- Clamps one cable, 6 AWG to 250 kcmil, copper or aluminium, to a flat conductor carrying up to 200 A.
- Datum: the M6 fixing bolt's axis on the conductor's face; the cable arrives from the -y side, parallel to the face.
- The bolt has a 14 mm washer, and its head or nut is turned by a socket from above.
- Conductors: 4 mm copper bars, whose edge lies at y = -27.7; or 1.5 mm steel sheet with a slot from y = -33.5 to -27.5, 25 mm wide.
- Cable screw: M16 x 25, with a dog point 12 mm across and 8 long, tightened to 31 N·m from above. The lug must not turn on its single bolt.
- Five in each unit, 7,500 a year. Indoors, contact faces must not corrode.

Every feature but the holes can lie in one section, so the lug is sawn 24 mm long from an extruded bar of 6061-T6, then drilled, tapped and tinned.

The tang is 6 mm thick. Beside the 6.6 mm bolt hole it leaves 104 mm², or 1.9 A/mm². The barrel starts 10 mm from the bolt, which clears the washer.

A 17 mm bore takes the largest cable. Tightening gives about 31 / (0.2 x 0.016) = 9.7 kN, shared by two 3.5 x 22 mm walls: 63 MPa. Above the bore, 14.5 mm of metal holds the M16 thread. The tap drill's point stops 0.5 mm above the bore's floor, so the floor of the cable's bed stays whole, and the dog reaches below the thread to pinch small cables.

A rib 1.5 mm deep under the barrel hooks over the bar's edge or into the sheet's slot, and stops the lug turning. Its depth equals the sheet, so it does not stick out behind.

The model, in CadQuery:

```python
"""Lug."""

import cadquery as cq

SHEET = 1.5
M6_HOLE = 6.6
LUG_W, LUG_H, LUG_TANG, LUG_BARREL, LUG_BORE, LUG_BORE_Z, LUG_SCREW = 24, 38, 6, (-32, -10), 17, 15, 16  # 6 AWG to 250 kcmil, UL 486
LUG_THREAD_Z, LUG_DRILL_Z = 13, 7  # the cable way keeps its floor, and the screw's dog point comes within 2.5 of it
LUG_RIB = LUG_BARREL[0] + 4  # keeps the lug from turning
LUG_SECTION = [(9, 0), (9, LUG_TANG), (LUG_BARREL[1], LUG_TANG), (LUG_BARREL[1], LUG_H), (LUG_BARREL[0], LUG_H),
               (LUG_BARREL[0], -SHEET), (LUG_RIB, -SHEET), (LUG_RIB, 0)]
LUG_SCREW_Y = sum(LUG_BARREL) / 2

bore = (
    cq.Workplane("XZ", origin=(0, LUG_SCREW_Y, LUG_BORE_Z))
    .circle(LUG_BORE / 2)
    .extrude(LUG_H, both=True)
)
screw = (
    cq.Workplane("XY", origin=(0, LUG_SCREW_Y, LUG_THREAD_Z))
    .circle(LUG_SCREW / 2)
    .extrude(LUG_H)
)
# the tap drill's run-out
drill = (
    cq.Workplane("XZ", origin=(0, LUG_SCREW_Y, 0))
    .polyline([(0, LUG_H), (0, LUG_DRILL_Z), (LUG_SCREW / 2 - 1, LUG_DRILL_Z + 2.55), (LUG_SCREW / 2 - 1, LUG_H)])
    .close()
    .revolve(360, (0, 0), (0, 1))
)
bolt = cq.Workplane("XY").circle(M6_HOLE / 2).extrude(LUG_H, both=True)

lug = (
    cq.Workplane("YZ")
    .polyline(LUG_SECTION)
    .close()
    .extrude(LUG_W / 2, both=True)
    .cut(bore)
    .cut(screw)
    .cut(drill)
    .cut(bolt)
)

result = lug
```
